Between a printed cover and the side of a pipe robot's link, this seal keeps splash water (IP65) off a circuit board. From the middle of the cover's screw pattern, the link's face reaches x ±23.8 and y −14.2 to 16.5, and its opening x ±18.2 and y −12.3 to 14.3; four M2 screws at x ±21, y ±5.2 pull the cover down onto brass flanges, 3.8 mm across, that stand 0.6 mm above the face, and the cover's rim is 1.3 mm wide at its narrowest. The faces are printed and not perfectly flat, the cover comes off for service, and 40 seals are needed a year.

The flanges fix the gap at 0.6 mm, so the seal only has to fill it and follow uneven printed faces. Closed-cell foam does that at low screw force. At 1 mm free thickness it is squeezed by 40 %, and the screws can't crush it further. It is laser-cut from sheet, which needs no die.

The outline is 47.5 × 30.7 mm. A land 2.2 mm wide runs all round, wider than the cover's 1.3 mm rim, so a small shift in fitting still leaves the rim on foam.

Water could also creep down a screw. Each 3.8 mm hole, which fits over its flange, therefore sits in a 6.6 mm ring that leaves 1.4 mm of foam on the inner side. Only 0.9 mm of that lies on the link's face and seals; the other 0.5 mm overhangs the opening. Toward the short edge only 0.85 mm is left, because the screws stand close to the end of the face.

The part in CadQuery (millimetres):

```python
"""End cover gasket."""

import cadquery as cq

FLANGE_D = 3.8
GASKET_FREE = 1
GASKET_LAND, GASKET_RING = 2.2, 6.6
END_SILL = 14.2
END_COVER = ((0, 47.5, 33), (2.5, 47, 32.5), (8.5, 38, 24.5))
END_COVER_CORNER = 1
END_COVER_HOLES = (42, 10.4)

width = END_COVER[0][1]
top = END_COVER[0][2] / 2
height = top + END_SILL
middle = (top - END_SILL) / 2

holes = cq.Workplane("XY").rect(*END_COVER_HOLES, forConstruction=True).vertices()

edge = (
    cq.Workplane("XY")
    .center(0, middle)
    .rect(width, height)
    .extrude(GASKET_FREE)
    .edges("|Z")
    .fillet(END_COVER_CORNER)
)

# The opening leaves a ring of gasket around each screw hole.
opening = (
    cq.Workplane("XY")
    .center(0, middle)
    .rect(width - 2 * GASKET_LAND, height - 2 * GASKET_LAND)
    .extrude(GASKET_FREE)
    .edges("|Z")
    .fillet(1)
    .cut(holes.circle(GASKET_RING / 2).extrude(GASKET_FREE))
)

gasket = edge.cut(opening).cut(holes.circle(FLANGE_D / 2).extrude(GASKET_FREE))

result = gasket
```
